Mount for a 200 W servo motor that drives a toothed belt inside a robot arm. The motor's axis is the datum, and x runs along the belt.

- The motor hangs below, with its shaft up: 60 mm square flange, 50 mm pilot 3 mm high, four 5.5 mm holes on a 70 mm circle at 45°. Its screws come from below and reach 6 mm past the flange.
- The pulley's hub starts 5 mm above the motor's face.
- Four posts in the frame have M4 threads at (±20, ±48).
- The belt is tensioned by moving the motor at least 2 mm each way along x.
- Motor mass: 1.4 kg. Peak belt pull: 1.9 N m on a 16 mm pitch radius, about 120 N.
- Room: 68 mm along x, and 114 mm across.
- Dry, closed space; 600 a year.

The plate must carry threads for the motor's screws. At 5 mm thick, a steel plate gives an M5 screw about six turns of thread. In aluminium of that thickness the threads would be weaker.

The outline is 62 x 110 mm with 5 mm corners, just wider than the motor and long enough to reach the posts.

Four slots, 4.5 mm wide and with 5 mm between their end centres, let the plate slide 2.5 mm each way to set the belt. Washers under the screw heads bridge them. The whole motor unit moves, so no separate tensioner is needed.

The outline and slots are laser-cut from S235. The 50 mm pilot hole is then bored to 0.015 mm of radial play, and the four M5 holes are tapped on the mill, because a laser edge is too rough to centre the motor. Zinc plating is enough in a dry space.

CAD program (OpenSCAD, mm):

```openscad
// Lift plate.

$fn = 192;

M4_CLEARANCE = 4.5;
M5 = 5;
PLAY = 0.015;
MOTOR_PILOT_R = 25;
MOTOR_SCREWS = circle_of(35, 4, 45);
MOTOR_PLATE = [62, 110];
MOTOR_PLATE_R = 5;
MOTOR_PLATE_T = 5;
PLATE_SLOT = 5;
SPINE_Y = 48;
PLATE_POSTS = corners(20, SPINE_Y);
eps = 1;

function polar(r, degrees, x = 0) = [x + r * cos(degrees), r * sin(degrees)];

// The places of a bolt circle.
function circle_of(r, count, first = 0, x = 0) =
    [for (k = [0 : count - 1]) polar(r, first + 360 * k / count, x)];

function corners(dx, dy, x = 0, y = 0) =
    [for (s = [[1, 1], [-1, 1], [-1, -1], [1, -1]]) [x + s[0] * dx, y + s[1] * dy]];

module slot(length, d) {
    hull()
        for (x = [-length / 2, length / 2])
            translate([x, 0]) circle(d = d);
}

module motor_plate_outline(pilot_r) {
    difference() {
        offset(r = MOTOR_PLATE_R) offset(delta = -MOTOR_PLATE_R)
            square(MOTOR_PLATE, center = true);
        circle(r = pilot_r);
        // the plate slides to tension its belt
        for (place = PLATE_POSTS)
            translate(place) slot(PLATE_SLOT, M4_CLEARANCE);
    }
}

module motor_plate() {
    difference() {
        linear_extrude(MOTOR_PLATE_T)
            motor_plate_outline(MOTOR_PILOT_R + PLAY);
        for (place = MOTOR_SCREWS)
            translate([place[0], place[1], -eps])
                cylinder(d = M5, h = MOTOR_PLATE_T + 2 * eps);
    }
}

motor_plate();
```
